A small steel bracket of 1.6 mm sheet has a floor and an upright at 90°, with an inside bend radius of 2.4 mm. A pneumatic tool pulls the upright forward, and the corner needs a brace at each side edge.

Requirements, measured from the inner corner where floor and upright would meet:
- Stiffen the upright against 100 N, applied 21.4 mm above the floor.
- Join permanently to S355 floor and upright, before the bracket is plated.
- Sit flush with the upright's edges, which lean inward by 17.3°.
- Keep clear of a mounting screw that begins 11.4 mm forward of the upright.
- Above 5.9 mm from the floor, keep clear of a moving body that comes within 7.4 mm of the upright.
- 6,000 a year, two per bracket.

A flat triangle does this with little metal. It is laser-cut from the same 1.6 mm S355 as the bracket, so it welds to it readily and is plated with it.

Both legs are 8 mm. The upright bends freely above its bend, over 21.4 − 2.4 = 19 mm; the leaning brace reaches 8 × cos 17.3° = 7.6 mm up, so with it only 13.8 mm is left. Deflection goes roughly with the cube of that length, which gives (13.8 / 19)³ = 0.38; the upright also narrows upward, which adds a little, so its own bending falls to about two fifths. The sloping edge keeps the brace low where the moving body comes near, and 8 mm stays short of the mounting screw.

The square corner is rounded to R2.6, so the piece sits on the two flats and not on the R2.4 bend. The sharp ends are cut off 0.3 mm wide. One shape serves both sides.

CAD program (CadQuery, mm):

```python
"""Gusset. X along the floor and Y up the upright, from the corner between them."""

import cadquery as cq

SHEET = 1.6
FOLD_R = 1.5 * SHEET  # the bracket's inside bend radius
GUSSET_L, GUSSET_RISE, GUSSET_TIP, GUSSET_HEEL = 8, 8, 0.3, FOLD_R + 0.2

gusset = (
    cq.Workplane("XY")
    .polyline([(0, 0), (0, GUSSET_RISE), (-GUSSET_TIP, GUSSET_RISE), (-GUSSET_L, GUSSET_TIP), (-GUSSET_L, 0)])
    .close()
    .extrude(SHEET)
    .edges("|Z and >X and <Y")
    .fillet(GUSSET_HEEL)
)

result = gusset
```
